- Closes the cable space in the side of a robot's cast turret against carton dust and fingers. Fitters open it to reach the cables.
- Datum: the lower rear screw hole; sizes are forward, then up, in mm.
- M5 tapped holes at (0, 0), (86, 0), (173, 0), (144, 83), (76, 59) and (−20, 59).
- The opening's corners: (6, 8), (164, 8), (152, 67), (120, 51) and (−12, 51).
- The milled face round it has corners at (−8, −10), (186, −10), (186, 11), (163, 87), (144, 100), (112, 70), (−32, 70) and (−32, 52).
- The turret swings past people at up to 148°/s, so no edge may stick out.
- No load but a hand leaning on it. 300 a year.

The face is flat and milled, so a flat plate closes it without flanges or a pressed rim. Laser cutting gives the odd outline with no tool to pay for.

I keep the plate 2.5 mm inside the edge of the milled face all round. That edge is sand-cast and can lie 1 to 2 mm off its drawn place, while the screws hold the plate true to 0.25 mm. A plate that followed the edge could therefore stick out by about 2 mm and catch a sleeve as the turret swings. Casting and screws together take up to 2.25 mm, and the rest is for the laser cut and the coating. The plate still covers the opening by 13 mm or more everywhere, and the strip of milled iron left bare is painted against rust.

The sheet is 1.9 mm DC01. With six screws no span is longer than about 100 mm, so it doesn't drum or bow under a hand. The holes are 5.5 mm, enough play for six tapped holes drilled in one set-up. The corners are rounded like the casting's, the edges are tumbled, and the plate is powder coated.

The model, in CadQuery:

```python
"""Side cover. x runs forward from the turret's axis and y up from the floor, so the datum hole lies at (-142, 205); the plate's inner face is at z = 0."""

import cadquery as cq

CLEAR = {3: 3.4, 4: 4.5, 5: 5.5, 6: 6.6, 8: 9, 10: 11, 12: 13.5, 14: 15.5}
THIN_SHEET = 1.9
GALLERY_TOP = 275
GALLERY_UNDER = 195
GALLERY_REAR = -174
GALLERY_FRONT = [(44, GALLERY_UNDER, 5), (44, 216, 10), (21, 292, 14), (2, 305, 12), (-30, GALLERY_TOP, 30)]
GALLERY_TAIL = [(GALLERY_REAR, GALLERY_TOP, 4), (GALLERY_REAR, 257, 10), (-150, GALLERY_UNDER, 8)]
SIDE_COVER_SCREWS = [(-162, 264), (-66, 264), (2, 288), (31, 205), (-56, 205), (-142, 205)]
COVER_INSET = 2.5  # from the milled face's edge, which is sand-cast and can lie 2 off; the screws' play adds 0.25


def gallery_side(thick):
    """The gallery's whole side as a plate: (x, y, r) is a corner rounded by r."""
    corners = GALLERY_FRONT + GALLERY_TAIL
    side = cq.Workplane("XY").polyline([(x, y) for x, y, r in corners]).close().extrude(thick)
    for x, y, r in corners:
        side = side.edges(cq.selectors.NearestToPointSelector((x, y, thick / 2))).fillet(r)
    return side


thick = THIN_SHEET

result = (
    cq.Workplane("XY")
    .add(gallery_side(thick).faces("<Z").wires().vals())
    .toPending()
    .offset2D(-COVER_INSET)
    .extrude(thick)
    .cut(cq.Workplane("XY").pushPoints(SIDE_COVER_SCREWS).circle(CLEAR[5] / 2).extrude(thick))
)
```
